- Purpose: hold two cables, Ø12 and Ø10, beside the path of a robot's moving rod.
- Datum: x = 0 is the part's outer face, away from the rod; z = 0 is the top of a cast boss; y = 0 is its middle. The rod lies toward -x.
- Boss: 28 x 50, centred at x = -26, with two M5 threads at y = ±15, 9 deep.
- Cable clamp: bought, 30 wide, 36 high and 30 deep. One M6 x 35 screw comes from behind it, at y = 0, z = 69. The cables run along y.
- From z = 60 upward the rod's nearest face is at x = -40.
- Allow a pull of 100 N from the cables at the clamp, along x.
- Surroundings: coolant mist and spatter. 1,000 a year.

An angle does this: a foot on the boss and an upright behind the clamp. One laser-cut blank of 3 mm S235 with one bend gives both.

The bend has an inside radius of 3, equal to the sheet. The foot runs 40 toward the rod and takes two M5 screws in 5.5 holes. The upright has a 6.6 hole at 69 for the clamp's screw. With 3 of sheet and 30 of clamp, the clamp ends at x = -33. Its screw, 35 long from the upright's outer face, stands 2 out of it, so the assembly ends at x = -35, 5 short of the rod.

The upright is 58 wide at the bend, where the pull bends it most: 100 N x 69 / (58 x 3² / 6) = 79 MPa, well within S235. Higher up it needs less, so it narrows to a round top 26 wide, at 134. All corners of the upright are rounded, as cables lie near them.

The part in CadQuery (millimetres):

```python
"""Cable guard. It holds the loop of the arm's cables beside the rod's path; z = 0 is the underside of its foot."""

import math
import cadquery as cq

CLEAR = {3: 3.4, 4: 4.5, 5: 5.5, 6: 6.6, 8: 9, 10: 11, 12: 13, 16: 18.5}
GUARD_HIGH = 135
GUARD_WIDE = 58
GUARD_FOOT = 40
GUARD_T = 3
GUARD_BOLTS = [(-26, 15), (-26, -15)]
CLAMP_HIGH = 69

t, half = GUARD_T, GUARD_WIDE / 2

# Circles (y, z, r) that round the outline at its shoulder and its tip
SHOULDER = (half - 20, 45, 20)
TIP = (0, GUARD_HIGH - 14, 13)

# The sloping side touches both circles at the same angle
dy, dz = TIP[0] - SHOULDER[0], TIP[1] - SHOULDER[1]
angle = math.atan2(dz, dy) - math.acos((SHOULDER[2] - TIP[2]) / math.hypot(dy, dz))
(y1, z1), (y2, z2) = [
    (y + r * math.cos(angle), z + r * math.sin(angle)) for y, z, r in (SHOULDER, TIP)
]

outline = (
    cq.Workplane("YZ")
    .moveTo(half, -30)
    .lineTo(half, SHOULDER[1])
    .tangentArcPoint((y1, z1), relative=False)
    .lineTo(y2, z2)
    .tangentArcPoint((-y2, z2), relative=False)
    .lineTo(-y1, z1)
    .tangentArcPoint((-half, SHOULDER[1]), relative=False)
    .lineTo(-half, -30)
    .close()
    .extrude(GUARD_FOOT + t, both=True)
)

guard = (
    cq.Workplane("XZ")
    .moveTo(-GUARD_FOOT, 0)
    .lineTo(-2 * t, 0)
    .tangentArcPoint((0, 2 * t), relative=False)
    .lineTo(0, GUARD_HIGH)
    .lineTo(-t, GUARD_HIGH)
    .lineTo(-t, 2 * t)
    .tangentArcPoint((-2 * t, t), relative=False)
    .lineTo(-GUARD_FOOT, t)
    .close()
    .extrude(GUARD_WIDE, both=True)
    .intersect(outline)
)

bolts = cq.Workplane("XY").pushPoints(GUARD_BOLTS).circle(CLEAR[5] / 2).extrude(t)
clamp = cq.Workplane("YZ").center(0, CLAMP_HIGH).circle(CLEAR[6] / 2).extrude(-t)

result = guard.cut(bolts).cut(clamp)
```
